Close the front of a robot's nose cover, which is a steel shell 1.9 thick that becomes one unit with your piece. Heights are from the floor, x is from the middle axle and grows toward the tail.

The shell's sides, at y = ±497, end plumb at x = −815. Its top slopes up toward the tail at 14 degrees and ends at x = −827, 814 high. Two pressed ball corners of radius 50, centred at x = −815, y = ±447 and 766 high, fill the upper corners. The cover rests on a sill at 620, which your piece mustn't carry on.

Nothing may reach ahead of x = −870. It will be sprayed, heated from the front and brushed by hoses, and must have no sharp outer edges. Quantity: 20 a year.

The face is flat and upright at x = −865, and its top and both sides are rolled back to an outside radius of 50. That brings the sheet tangent to the shell on all three edges, so the joints lie on smooth surfaces behind the bends, where a weld can be ground flush.

The sides turn through 90 degrees. The top turns through only 76, because the roof slopes at 14. Each roll stops where its ball corner begins: three rolled edges can't meet in one sheet without stretching it.

The flat part is 894 mm wide. The lower edge stops at 620.2, so the cover rests on the shell and not on this edge.

I use 1.9 mm DC01, the same thickness as the shell, so that both sides of each weld melt alike. Laser cutting and bending need no form tool. The curves are pressed in small steps on a press brake, with a standard punch no longer than the curve: in plate rolls, the roll for the second direction would run into the edge already curved.

The model, in CadQuery:

```python
"""Nose front, seen from ahead: x points right, y up and z out of the face, toward the viewer.

The origin lies midway between the centres of the two ball corners, 815 ahead of the middle axle and 766 above the floor.
"""

import math
import cadquery as cq

SKIN = 1.9
SILL_Z = 620
HALF = 497
EDGE_R = 50
NOSE_Z = 805
NOSE_SLOPE = 14
FLAT_Y = HALF - EDGE_R  # where the rolled edges begin
SILL_GAP = 0.2


def sin(degrees):
    return math.sin(math.radians(degrees))


def cos(degrees):
    return math.cos(math.radians(degrees))


def tan(degrees):
    return math.tan(math.radians(degrees))


NOSE_BALL_Z = NOSE_Z + EDGE_R * (tan(NOSE_SLOPE) - 1 / cos(NOSE_SLOPE))


def make_cover_end(height, turn):
    """The end of a cover, rolled back at its top by turn degrees and at both sides, and cut off level at height below the origin."""
    inner = EDGE_R - SKIN
    r, q = EDGE_R * cos(45), inner * cos(45)

    # flat face with both rolled sides
    face = (
        cq.Workplane("XZ")
        .moveTo(-HALF, 0)
        .threePointArc((-FLAT_Y - r, r), (-FLAT_Y, EDGE_R))
        .lineTo(FLAT_Y, EDGE_R)
        .threePointArc((FLAT_Y + r, r), (HALF, 0))
        .lineTo(HALF - SKIN, 0)
        .threePointArc((FLAT_Y + q, q), (FLAT_Y, inner))
        .lineTo(-FLAT_Y, inner)
        .threePointArc((-FLAT_Y - q, q), (-HALF + SKIN, 0))
        .close()
        .extrude(height)
    )

    # rolled top
    top = (
        cq.Workplane("ZY")
        .moveTo(EDGE_R, 0)
        .threePointArc(
            (EDGE_R * cos(turn / 2), EDGE_R * sin(turn / 2)),
            (EDGE_R * cos(turn), EDGE_R * sin(turn)),
        )
        .lineTo(inner * cos(turn), inner * sin(turn))
        .threePointArc((inner * cos(turn / 2), inner * sin(turn / 2)), (inner, 0))
        .close()
        .extrude(FLAT_Y, both=True)
    )
    return face.union(top)


result = make_cover_end(NOSE_BALL_Z - SILL_Z - SILL_GAP, 90 - NOSE_SLOPE)
```
